Side wall of a robot's upper arm, 60 a year. Datum: shoulder axis and inner face; coordinates (forward, up the arm) in mm.

- (0,0): shaft flange, 59 spigot; ten places on a 76 circle, dowels (8 mm, 8 deep) fore and aft, M6 elsewhere. Peak 320 Nm.
- (-47,556): fixed 25 elbow shaft; inside, a 44 recess, 3.5 deep, for its V-ring.
- (-66,145), (24,135), (20,292), (-38,430): 16 mm spacers, M6.
- (58,41.5): 10 × 25 bar, M4 at ±7 upward.
- (25,241): 10 mm idler pin; M8 clamp screw sweeps 10–170° at radius 17.
- (-60,605.3), (-11,424.9): M8 stops.
- (-34.2,599.6) at 150°, (-4.8,459.1) at 143°: flush switches, 24 × 10 × 6, M3; leads leave outside and come back in at (-12,338).
- M3: (-32,328), (-32,362). M4: (13,362), (-63,200), (-63,330), (-63,460). M5: (-52,64), (20,484).
- Covers: -81 (the 5 mm inside bend starts at -76) to 63 across; radius 61 round the elbow.

Torque enters at the shoulder flange, and everything else must keep its place relative to that axis. One plate of 6061-T6, milled on both sides, does this without welds that would pull it out of line.

It is 10 mm thick. If the screws slipped, the two dowels would each carry 320 Nm / 76 mm = 4.2 kN, or 66 MPa on 8 × 8 mm of aluminium. The dowel holes are reamed together with the shaft's, so both dowels share the load.

The outline is 139 mm wide and ends in a 60.5 mm radius at the elbow, 0.5 mm inside the cover. Three windows take weight out, and the smallest lets the switches' leads back in.

Spacers and bar stand in seats 1.5 mm deep, which place them before their countersunk screws go in. The bar's seat places it only along the arm: it is open at the front edge and leaves 3.55 mm free behind the bar, so the bar is held flush with that edge until its screws are tight. The clamp screw gets a curved 9 mm slot. Each switch lies in a 6 mm pocket, with a slot through the plate for its lead.

The part in build123d (millimetres):

```python
"""Far arm plate."""

from functools import cache
from math import acos, atan2, cos, degrees, dist, hypot, radians, sin
from build123d import *

NEAR, FAR = -1, 1
ELBOW = (-47, 556)  # from the shoulder: ahead, up the arm; it suits link belts 1380 and 1340 long
LEAN = 33  # upper arm behind upright
DROOP = 6  # forearm below level
ELBOW_RANGE = (-107, 8)
BRAKING, STOP_GAP = 10, 0.5  # a limit switch trips so many degrees before the end of a range, and a bumper stands so many beyond it
CLEARANCE = {3: 3.4, 4: 4.5, 5: 5.5, 6: 6.6, 8: 9}
SUNK_HEAD = 2.24  # ISO 10642, in thread diameters
PRESS = 0.02  # seats for dowels and keys are so much under size
LEAD_IN = 0.5
LET_IN, PLAY = 1.5, 0.1  # ties, pillars, spacers and bars stand in seats so deep, and so much wider than they are
INSIDE_R = 3.5  # inside corners that a 6 mm cutter leaves
SHEET = 3  # thickness of the covers
IDLER_STUB = 10
LOCK_R, LOCK_SLOT = 17, (10, 160)  # the M8 clamp screw, from the idler's pin; start and sweep of its slot
FLANGE_PCD = 76
FLANGE_PILOT = 59
FLANGE_DOWEL = 8
HUB_D = 50
HUB_FLANGE = 76
HUB_FLANGE_T = 5
HUB_PCD = 64
BUMPERS = {"Shoulder": (30, 23, 10, 12), "Elbow": (20, 9, 8, 9), "Wrist": (16, 23, 6, 7.5)}  # diameter, height, thread, stud
SWITCH_L, SWITCH_W, SWITCH_H = 24, 10, 6
SWITCH_EYE = 8  # the middle of its sensing face, ahead of its screw
ARM_FRONT = 63
REAR_FROM = 98
REAR_SCREWS = [(-63, u) for u in (200, 330, 460)]
SHROUD_R = 64
ARM_IDLER = (25, 241)  # the idler's pin
SKIN_SCREWS = [(-52, 64), (20, 484)]  # M5, for the side cover
SHIELD_TOP = 50
STRIP_H = 17
ARM_T = 10
PLATE_REAR, PLATE_TOP, ARM_CORNER = -76, (3, 567), 505
ARM_SPACERS, ARM_SPACER_D = [(-66, 145), (24, 135), (20, 292), (-38, 430)], 16
ARM_WINDOWS = {NEAR: [(-20, 140, 56, 84), (-22, 245, 50, 100), (12, 355, 50, 64)],
               FAR: [(-20, 140, 56, 84), (-26, 226, 42, 62), (-12, 338, 16, 28)]}  # middle, across, along
ARM_JUNCTION, JUNCTION_SCREWS = (-32, 345), [(-17, 0), (17, 0)]
ARM_CLIPS = {NEAR: (11, 72), FAR: (13, 362)}
BAR_T, BAR_H = 10, 25  # the bar behind the shield
BAR_SCREWS = [(ARM_FRONT - BAR_T / 2, SHIELD_TOP - STRIP_H / 2 + u) for u in (-7, 7)]
ELBOW_SHAFT = 25
SEAL_RECESS, SEAL_DEPTH = 44, 3.5
NECK_ANGLE = 25
OPEN_STOP, FOLDED_STOP = 50, 121  # where the forearm's edges meet the bumpers, from the elbow
OPEN_SWITCH, FOLDED_SWITCH = 48, 84  # and the switches
OPEN_HEADING = 150  # of that switch
FORE_H = 52
Z = Vector(0, 0, 1)
HANGING = (Align.CENTER, Align.CENTER, Align.MAX)


def polar(r, angle, centre=(0, 0)):
    return centre[0] + r * cos(radians(angle)), centre[1] + r * sin(radians(angle))


def circle_of(count, pcd, centre=(0, 0), start=0):
    return [polar(pcd / 2, start + k * 360 / count, centre) for k in range(count)]


def spot(point, normal=Z):
    """Where a hole starts or a screw's head bears: it points out along normal."""
    return Location(Plane(point, z_dir=normal))


def spots(points, z, normal=Z):
    return [spot((x, y, z), normal) for x, y in points]


def drill(places, d, depth):
    with Locations(*places):
        Cylinder(d / 2, depth, align=HANGING, mode=Mode.SUBTRACT)


def sink(places, d, mouth):
    """A 90 degree countersink or lead-in at the mouth of a hole."""
    with Locations(*places):
        Cone(d / 2, mouth / 2, (mouth - d) / 2, align=HANGING, mode=Mode.SUBTRACT)


def seat(places, d, depth):
    drill(places, d, depth)
    sink(places, d, d + 2 * LEAD_IN)


def countersunk(places, d, depth, head=SUNK_HEAD):
    drill(places, CLEARANCE[d], depth)
    sink(places, CLEARANCE[d], head * d)


def let_in(points, d, z=0):
    """Seats for the ends of round rods, in a face that looks down."""
    drill(spots(points, z, -Z), d + PLAY, LET_IN)


def bar_seat(point, length, width):
    """The same for a rectangular bar; the cutter's corners lie beyond its two faces across X."""
    with BuildSketch() as outline:
        with Locations(point):
            RectangleRounded(length + PLAY + 2 * INSIDE_R, width + PLAY, INSIDE_R)
    extrude(outline.sketch, amount=LET_IN, mode=Mode.SUBTRACT)


def slot_outline(length, width):
    with BuildSketch() as outline:
        SlotOverall(length, width)
    return outline.sketch


def touch(point, centre, r, hand):
    """Where a line from point touches a circle."""
    toward = degrees(atan2(point[1] - centre[1], point[0] - centre[0]))
    return polar(r, toward + hand * degrees(acos(r / dist(point, centre))), centre)


def near(sketch, points):
    """The corners of a sketch that lie nearest to points."""
    return [sketch.vertices().sort_by_distance((*point, 0))[0] for point in points]


def handed(part, side):
    """A near piece as it is, or its mirror image for the far side."""
    return part if side == NEAR else mirror(part, about=Plane.XY)


FLANGE_HOLES = circle_of(10, FLANGE_PCD)
FLANGE_DOWELS = FLANGE_HOLES[::5]
FLANGE_SCREWS = [point for point in FLANGE_HOLES if point not in FLANGE_DOWELS]
HUB_SCREWS = circle_of(8, HUB_PCD)


def on_forearm(point, elbow):
    """A point of the forearm in the upper arm's coordinates, with the elbow at that angle."""
    return polar(hypot(*point), degrees(atan2(point[1], point[0])) - DROOP - LEAN - elbow, ELBOW)


OPEN, FOLDED = ELBOW_RANGE
ELBOW_BUMPER_R = BUMPERS["Elbow"][0] / 2
ELBOW_BUMPERS = [on_forearm(polar(ELBOW_BUMPER_R, NECK_ANGLE + 90, polar(OPEN_STOP, NECK_ANGLE)), OPEN - STOP_GAP),
                 on_forearm((FOLDED_STOP, -FORE_H - ELBOW_BUMPER_R), FOLDED + STOP_GAP)]
ELBOW_SWITCHES = [(polar(-SWITCH_EYE, OPEN_HEADING, on_forearm(polar(OPEN_SWITCH, NECK_ANGLE), OPEN + BRAKING)), OPEN_HEADING),
                  (on_forearm((FOLDED_SWITCH + SWITCH_EYE, -FORE_H), FOLDED - BRAKING), 180 - DROOP - LEAN - FOLDED + BRAKING)]  # place, heading
SHIELD_BAR = (ARM_FRONT - BAR_T / 2, SHIELD_TOP - STRIP_H / 2)


def arm_plate(side):
    """Its inner face lies on z = 0."""
    lobe = SHROUD_R - SHEET - 0.5
    with BuildPart() as plate:
        with BuildSketch() as outline:
            heel = (PLATE_REAR, REAR_FROM)
            Polygon((ARM_FRONT, 0), (ARM_FRONT, ARM_CORNER), PLATE_TOP, (PLATE_REAR, ELBOW[1]), heel, touch(heel, (0, 0), ARM_FRONT, 1), align=None)
            Circle(ARM_FRONT)
            with Locations(ELBOW):
                Circle(lobe)
            fillet(near(outline, [(PLATE_REAR, ELBOW[1] - lobe), polar(lobe, 0, ELBOW), (ARM_FRONT, ARM_CORNER)]), 6.5)
            for n, u, across, along in ARM_WINDOWS[side]:
                with Locations((n, u)):
                    RectangleRounded(across, along, min(12, across / 2 - 1), mode=Mode.SUBTRACT)
        extrude(amount=ARM_T)
        drill(spots([ELBOW], 0, -Z), SEAL_RECESS, SEAL_DEPTH)
        seat(spots([ELBOW], SEAL_DEPTH, -Z), ELBOW_SHAFT, ARM_T)
        seat(spots([ARM_IDLER], 0, -Z), IDLER_STUB, ARM_T)
        countersunk(spots(ARM_SPACERS, ARM_T), 6, ARM_T)
        let_in(ARM_SPACERS, ARM_SPACER_D)
        countersunk(spots(BAR_SCREWS, ARM_T), 4, ARM_T)
        bar_seat(SHIELD_BAR, BAR_T, BAR_H)
        drill(spots(ELBOW_BUMPERS, ARM_T), BUMPERS["Elbow"][2], ARM_T)
        drill(spots(REAR_SCREWS + [ARM_CLIPS[side]], ARM_T), 4, ARM_T)
        drill(spots(SKIN_SCREWS, ARM_T), 5, ARM_T)
        if side == NEAR:
            drill([spot((0, 0, ARM_T))], HUB_FLANGE + 0.5, HUB_FLANGE_T)
            seat([spot((0, 0, ARM_T - HUB_FLANGE_T))], HUB_D, ARM_T)
            countersunk(spots(HUB_SCREWS, 0, -Z), 5, ARM_T)
        else:
            seat([spot((0, 0, 0), -Z)], FLANGE_PILOT, ARM_T)
            drill(spots(FLANGE_SCREWS, ARM_T), 6, ARM_T)
            drill(spots(FLANGE_DOWELS, ARM_T), FLANGE_DOWEL - PRESS, ARM_T)
            drill(spots([place for place, _ in ELBOW_SWITCHES] + [(ARM_JUNCTION[0], ARM_JUNCTION[1] + u) for u, _ in JUNCTION_SCREWS], ARM_T), 3, ARM_T)
            with BuildSketch() as slot:
                with BuildLine():
                    way = CenterArc(ARM_IDLER, LOCK_R, *LOCK_SLOT)
                SlotArc(way, CLEARANCE[8])
            extrude(slot.sketch, amount=ARM_T, dir=Z, mode=Mode.SUBTRACT)
            for place, heading in ELBOW_SWITCHES:  # a pocket for each switch, and a way out for its lead
                along = Location((*place, 0), (0, 0, heading))
                extrude(along * slot_outline(SWITCH_L + 1, SWITCH_W + 1), amount=SWITCH_H, mode=Mode.SUBTRACT)
                extrude(along * Pos(-SWITCH_L / 2 - 7, 0, 0) * slot_outline(22, 7), amount=ARM_T, mode=Mode.SUBTRACT)
    return handed(plate.part, side)


@cache
def make_far_arm_plate():
    return arm_plate(FAR)


result = make_far_arm_plate()
```
